Where a 17 mm crankshaft leaves the trainer's housing, the hole in the wall must be closed down to a narrow ring round the shaft.

The wall has two layers. Measured outward from the inner shell's face, the outer panel's underside is at 1.5 mm and its surface at 4 mm. The panel has an oval opening of 84.3 x 30.3 mm and the shell one of 85 x 31 mm, both centred on the shaft. The crank's hub turns with its inner face at 9 mm. The shaft must never rub, even when the housing flexes under a knock.

The panel is screwed to the shell from inside, and no fastener should show here. Bedding and wiping cloths touch this area. Each trainer has two such places, so plan for 4,800 a year.

The two wall layers can hold the cover between them, so it needs no screws. It is an ABS moulding with a 4 mm flange all round, 1.5 mm thick, which fills the space between shell and panel and cannot pass the panel's opening.

The visible oval is about 84 x 30 mm and stands 0.5 mm above the panel's surface, 4.5 mm clear of the turning hub. Its face is dished 4 mm deep. To keep enough material under the dish, the floor reaches 1.3 mm down into the shell's opening, which leaves it 1.8 mm thick.

The shaft hole is 20.5 mm, so there is about 1.7 mm all round a 17 mm shaft. That allows for flexing of the housing.

The part in CadQuery (millimetres):

```python
"""Shaft cover. A dished oval round the crankshaft; its flange lies between shell and side panel.

z runs outward along the shaft from the trainer's middle; the inner shell's face is at z = 61.
"""

import cadquery as cq

WALL = 2.5
GREEN_HALF = 61
FIELD_Z = 65
OVAL, OVAL_DISH, OVAL_FLANGE, SHAFT_HOLE = (42, 15), 4, 4, 20.5  # half axes


def oval(grow0, z0, grow1, z1):
    """A solid between two ovals, each grown from OVAL, at z0 and z1."""
    return (
        cq.Workplane("XY", origin=(0, 0, z0))
        .ellipse(OVAL[0] + grow0, OVAL[1] + grow0)
        .workplane(offset=z1 - z0)
        .ellipse(OVAL[0] + grow1, OVAL[1] + grow1)
        .loft()
    )


def shaft_cover_outside():
    top = FIELD_Z + 0.5
    return (
        oval(OVAL_FLANGE, GREEN_HALF, OVAL_FLANGE - 0.1, FIELD_Z - WALL)
        .union(oval(0.1, FIELD_Z - WALL, -0.1, top))
        .cut(oval(-4, top - OVAL_DISH, -1.8, top))
    )


floor = FIELD_Z - OVAL_DISH - 1.3
shaft_hole = (
    cq.Workplane("XY", origin=(0, 0, floor))
    .circle(SHAFT_HOLE / 2)
    .extrude(FIELD_Z - floor, taper=1)
)
cover = (
    shaft_cover_outside()
    .union(oval(-2.4, floor, -1.5, GREEN_HALF))
    .cut(shaft_hole)
)

result = cover
```
